Each flank of a gas range's body needs a closing panel that also carries the cooktop; with two per range, that makes 200,000 a year. Measured up from the base and in from the panel's outer face, it stands on the base at 0, bears the burner box at 800 mm, and fills the 622 mm between front frame and back. The base has M4 threads, and the burner box plain holes, 14 mm in and 230 mm either side of mid-depth; frame and back have plain holes 14 mm in, at heights of 80, 420 and 760 mm. The cooktop with a full pot over one side presses down with about 350 N, and the panel must pass earth current through its screws.

The load is small: 350 N on 622 x 0.8 mm of sheet is 0.7 MPa. Stiffness decides, so I take 0.8 mm low-carbon steel, stamped, and turn a 25 mm flange inward along all four edges. The flanges also give every neighbour a face to screw to, and the corners are relieved so that the bends don't tear.

The lower flange has 4.5 mm clearance holes, because its screws go down into the base. The other three carry M4 threads in collars drawn 1.1 mm out of the sheet. With the sheet that makes 1.9 mm of thread, and no loose nuts.

All holes lie symmetrically about mid-depth. Turned half round, the same panel therefore serves left and right, and one die makes all 200,000. It is powder coated against kitchen damp, with the screw seats and the M4 threads masked to keep the earth path bare and the threads free of powder.

The model, in FreeCAD:

```python
"""Side. Lies flat, outer face down: x is its depth and y its height, both from the panel's middle, so the base is at y = -400.
The same panel serves left and right."""

import FreeCAD as App
import Part
from FreeCAD import Vector

T = 0.8
FRAME_T = 1
M4 = 4
CLEAR = 4.5
COLLAR_H = 1.1

REAR_Y = 328
BODY_W = 756
FRAME_Y = -295
BASE_Z = 40
DECK_Z = 840
FLANGE = 25
BODY_FRONT = FRAME_Y + FRAME_T
BODY_D, BODY_Y, SEAM_X = REAR_Y - BODY_FRONT, (REAR_Y + BODY_FRONT) / 2, BODY_W / 2 - 14
SIDE_SCREWS = (BODY_Y - 230, BODY_Y + 230)
SEAM_SCREWS = (120, 460, 800)


def rounded_box(w, length, height, z, r):
    """Box standing on this z, with its two long bottom edges along y rounded."""
    box = Part.makeBox(w, length, height, Vector(-w / 2, -length / 2, z))
    edges = [
        e for e in box.Edges
        if abs(e.CenterOfMass.z - z) < 1e-6 and abs(e.CenterOfMass.x) > w / 4
    ]
    return box.makeFillet(r, edges)


def channel(w, length, height, t=T):
    """Sheet bent up along both sides, running along y. Inner radii are one thickness."""
    outside = rounded_box(w, length, height, 0, 2 * t)
    inside = rounded_box(w - 2 * t, length + 2, height, t, t)
    return outside.cut(inside)


def tray(w, d, t, flange):
    """A panel on z = 0 with flanges of this height turned up, and relieved corners."""
    relief = 2 * t + 1
    sides = channel(w, d - 2 * relief, flange, t)
    ends = channel(d, w - 2 * relief, flange, t).rotated(Vector(0, 0, 0), Vector(0, 0, 1), 90)
    return sides.fuse(ends).removeSplitter()


def collars(body, points, direction, t=T):
    """Tapped M4 holes, with collars drawn out of the sheet's face at these points."""
    pegs = [Part.makeCylinder((M4 + t) / 2, COLLAR_H, p, direction) for p in points]
    holes = [Part.makeCylinder(M4 / 2, t + COLLAR_H, p - direction * t, direction) for p in points]
    return body.fuse(pegs).cut(holes)


h, inset = DECK_Z - BASE_Z, BODY_W / 2 - SEAM_X
ends = [y - BODY_Y for y in SIDE_SCREWS]
seams = [z - BASE_Z - h / 2 for z in SEAM_SCREWS]

side = tray(BODY_D, h, T, FLANGE)
side = side.cut(
    [Part.makeCylinder(CLEAR / 2, 6, Vector(x, -h / 2 - 3, inset), Vector(0, 1, 0)) for x in ends]
)
side = collars(side, [Vector(x, h / 2 - T, inset) for x in ends], Vector(0, -1, 0))
side = collars(side, [Vector(-BODY_D / 2 + T, y, inset) for y in seams], Vector(1, 0, 0))
side = collars(side, [Vector(BODY_D / 2 - T, y, inset) for y in seams], Vector(-1, 0, 0))

result = side.removeSplitter()
Part.show(result)
```
